A turntable on a 20 t skate rests on a ring of balls. The pin at its centre keeps it in place and passes the towing pull to the deck, but takes none of the weight.

Heights are from the deck's top face.

- Below: a welded steel boss, 80 mm across and 45 mm deep, with a 50 mm bore, flush with the deck.
- Above: a bronze bush in the turntable, from 4 to 24 mm, with a bore of about 39.9 mm once pressed in. It turns endlessly and slowly.
- On top: a cap, held by one M12 screw, must keep the turntable from lifting yet leave it free to turn.
- Pull: 24 kN in any level direction, and 67 kN for 10 s, at the middle of the bush.
- Greased, indoor use. 300 a year.

Apart from a light upward pull through the cap, only sideways force reaches this pin, so its length can stay short. I turn it from quenched and tempered 42CrMo4 and grind journal and seat.

The foot is 50.06 mm in the 50 mm bore and 44 mm long. At the peak its edge presses the boss with about 180 MPa, below the yield of structural steel. A 58 mm collar, 3 mm high, seats on the boss and sets the pin's height. It leaves 1 mm under the turntable.

The journal is 39.8 mm, which gives the bush about 0.1 mm of play. It bends above the collar with 67,000 × 11 / 6,190 = 119 MPa, and the bush bears 67,000 / (40 × 20) = 84 MPa.

The pin ends at 24.3 mm, 0.3 mm above the bush. The cap therefore clamps on the pin and never on the turntable. The M12 thread is 22 mm deep.

The part in OpenSCAD (millimetres):

```openscad
// King pin. Takes the pull, and none of the weight; z = 0 is the deck's top.

$fn = 96;

LEAD_IN = 0.5;
PRESS = 0.03;  // interference between ground and bored faces; large and turned seats take two or three times as much
CAP_SCREW = 12;
TABLE_GAP = 4;
BOSS_H = 45;
KING_FOOT_D = 50;
KING_COLLAR_D = 58;
KING_D = 40;
BUSH_L = 20;
END_FLOAT = 0.3;
TAP_DRILL = 10.2;  // for the M12 cap screw
eps = 0.01;

KING_COLLAR = TABLE_GAP - 1;
KING_TOP = TABLE_GAP + BUSH_L + END_FLOAT;
KING_THREAD = 22;
KING_DRILL = 28;
KING_FOOT = KING_FOOT_D + 2 * PRESS;
KING_JOURNAL = KING_D - 0.2;  // the bush closes by its press

foot = KING_FOOT / 2;
journal = KING_JOURNAL / 2;

function xy(corner) = [corner[0], corner[1]];
function toward(from, to, distance) = from + distance * (to - from) / norm(to - from);

// A turned piece from its half section (radius, z); a corner's third number is its chamfer.
module turned(corners) {
    n = len(corners);
    rotate_extrude()
        polygon([
            for (i = [0 : n - 1])
                let (corner = corners[i], at = xy(corner))
                    for (other = len(corner) == 3 ? [corners[(i + n - 1) % n], corners[(i + 1) % n]] : [corner])
                        len(corner) == 3 ? toward(at, xy(other), corner[2]) : at
        ]);
}

// A hole between two heights, open at the upper one.
module bore(d, start, end) {
    translate([0, 0, start])
        cylinder(d = d, h = end - start + eps);
}

difference() {
    turned([
        [0, 1 - BOSS_H],
        [foot, 1 - BOSS_H, 1],
        [foot, 0],
        [KING_COLLAR_D / 2, 0],
        [KING_COLLAR_D / 2, KING_COLLAR, LEAD_IN],
        [journal, KING_COLLAR],
        [journal, KING_TOP, 1],
        [0, KING_TOP]
    ]);
    bore(CAP_SCREW, KING_TOP - KING_THREAD, KING_TOP);
    bore(TAP_DRILL, KING_TOP - KING_DRILL, KING_TOP);
}
```
